Design the hub of a small trailing wheel under a robotic mower. Datum: the wheel's middle plane, all sizes in mm.
- Two sealed bearings, 8 × 22 × 7, with an 8 long sleeve between their inner rings. Their outer rings must be held against the same spacing.
- Soft tyre: TPU, moulded onto the hub, 30 wide, on a rim of 39 radius, and it must not work off sideways.
- The fork is 38 wide inside, with spacer sleeves, 12 in diameter and 8 long, on the axle beside the bearings.
- Load: 23 N in steady running, up to 115 N when the tail drops off an edge.
- Mud, wet grass and hosing.
- 20,000 a year.

The loads are small, 115 N at most over two bearings, so a moulded hub in PA6-GF30 does the work and doesn't rust.

Moulded seats alone would vary too much for a press fit. Both are bored after moulding to 21.94 mm, which gives 0.06 mm of interference. A shoulder 8 mm long is left between them, as long as the sleeve, so tightening the axle doesn't load the balls sideways. The boss round the seats is about 3 mm thick.

A central web of 3.2 mm and six ribs on each side carry the rim. The hub is the same on both sides, so the mould parts in the middle plane and the wheel can't be fitted the wrong way round.

The rim is highest in the middle and falls by 1° to both edges. That is draft for the mould. It makes a crown of only 0.26 mm, which a soft tyre climbs by stretching 0.7%, so the crown alone doesn't keep the tyre on. The bond of the moulded-on TPU does: even if a side force as large as the full 115 N goes through only the 20 mm of rim nearest the ground, 30 mm wide, that is 0.19 MPa, and a good bond holds well over 1 MPa. The TPU must be a grade made to bond to PA6.

CAD program (build123d, mm):

```python
"""Caster hub. The bearings are pressed into bored seats, against a shoulder between them."""

import math
from build123d import *

DRAFT = 0.7
GRIP = 0.06
CASTER_W = 30
CASTER_RIM_R = 39
CASTER_BEARING = (8, 22, 7)
CASTER_SPACER = 8


def lean(depth, degrees=1.0):
    return abs(depth) * math.tan(math.radians(degrees))


def inward(points, inset):
    """A counter-clockwise outline, moved inward."""
    moved = []
    for before, here, after in zip(points[-1:] + points[:-1], points, points[1:] + points[:1]):
        a, b = [Vector(p[1] - q[1], q[0] - p[0]).normalized() for p, q in ((before, here), (here, after))]
        moved.append(tuple(Vector(here[0], here[1]) + (a + b) * (inset / (1 + a.dot(b))))[:2])
    return moved


def outline(points, radius, inset=0.0):
    with BuildSketch() as shape:
        Polygon(*inward(points, inset), align=None)
        if radius:
            fillet(shape.vertices(), max(radius - inset, 0.6))
    return shape.sketch


def prism(points, radius, z0, z1, inset=0.0, draft=1.0):
    """An outline at z0 that leans inward toward z1 by its draft."""
    with BuildPart() as body:
        if draft:
            loft([Pos(Z=z) * outline(points, radius, inset + lean(z - z0, draft)) for z in (z0, z1)], ruled=True)
        else:
            extrude(Pos(Z=z0) * outline(points, radius, inset), z1 - z0, dir=(0, 0, 1))
    return body.part


def rib(a, b, tip, root, thickness=1.8, draft=DRAFT):
    """A straight rib from a to b, with its thickness at the tip."""
    side = Vector(a[1] - b[1], b[0] - a[0]).normalized() * (thickness / 2)
    corners = [Vector(*a[:2]) - side, Vector(*b[:2]) - side, Vector(*b[:2]) + side, Vector(*a[:2]) + side]
    return prism([tuple(p)[:2] for p in corners], 0, tip, root, draft=-draft)


def polar(radius, count, start=0.0, x=0.0):
    turns = [math.radians(start + 360 * k / count) for k in range(count)]
    return [(x + radius * math.cos(t), radius * math.sin(t)) for t in turns]


def corner(sketch, at):
    return sketch.vertices().sort_by_distance((*at, 0))[0]


def revolved(profile):
    """A profile of (radius, z), turned about Z; a third number rounds that corner."""
    with BuildPart() as body:
        with BuildSketch(Plane.XZ) as cut:
            with BuildLine():
                Polyline(*[p[:2] for p in profile], close=True)
            make_face()
            for *at, radius in (p for p in profile if p[2:]):
                fillet(corner(cut, at), radius)
        revolve(axis=Axis.Z)
    return body.part


half, seat, gap = CASTER_W / 2, (CASTER_BEARING[1] - GRIP) / 2, CASTER_SPACER / 2
side = [(CASTER_RIM_R - lean(half), half), (CASTER_RIM_R - 2.7, half), (CASTER_RIM_R - 3, 1.6, 1.5), (seat + 3.2, 1.6, 1.5), (seat + 3, gap + 8),
        (seat + 0.8, gap + 8), (seat, gap + 7.2), (seat, gap), (seat - 1.1, gap)]
with BuildPart() as hub:
    add(revolved([(CASTER_RIM_R, 0), *side, (seat - 1.2, 0), *((r, -z, *radius) for r, z, *radius in side[::-1])]))
    add([rib(a, b, s * 10, 0, 1.8) for a, b in zip(polar(seat + 2, 6), polar(CASTER_RIM_R - 2, 6)) for s in (-1, 1)])

result = hub.part
```
